- Job: lines a cable port through a frame tube of a competition robot, so that the tube's cut edges don't chafe the leads.
- Tube: 25.4 mm from outer face to outer face, walls 1.6 mm, with a 28 mm hole in line through both walls.
- Leads: four of 3.5 mm and up to four of 1.6 mm, tied in one bundle.
- It goes in from one side only. The far side can't be reached with a tool once the robot is wired.
- It must stay put when a lead is tugged, and through knocks and vibration.
- Indoor use; 4 a year.

Four pieces a year and almost no load point to a printed part, and PETG is tough enough to flex twice, once at each wall, without cracking.

The bush runs through both walls, so one piece covers both cut edges. Its body is 27.8 mm across in the 28 mm hole, and its bore is 23 mm, which leaves a 2.4 mm wall and ample room for the bundle. A 33 mm flange, 2 mm thick, stops it on the near face. A barb 29 mm across snaps out behind the far face, with 0.4 mm to spare, and a taper leads it in.

To pass the hole, the barb has to lose π x 1 = 3.1 mm of its girth. A 4 mm slit along the whole length allows that. The slit is slightly wider than a single lead, which is why the leads must stay tied as a bundle where they pass.

The part in build123d (millimetres):

```python
"""Port bush. Slit, so that it closes to let its barb through the tube."""

from build123d import *

def section(points):
    """A half section (r, z), to revolve about z."""
    return Face(Wire.make_polygon([(r, 0, z) for r, z in points]))


PORT_D = 28

r, barb, end = PORT_D / 2 - 0.1, 27.8, 30.4
with BuildPart() as bush:
    revolve(section([(11.5, 0), (16.5, 0), (16.5, 2), (r, 2), (r, barb), (r + 0.6, barb + 0.4), (r + 0.6, barb + 0.8), (r - 0.5, end), (11.5, end)]), Axis.Z)
    Box(PORT_D, 4, end, align=(Align.MIN, Align.CENTER, Align.MIN), mode=Mode.SUBTRACT)

result = bush.part
```
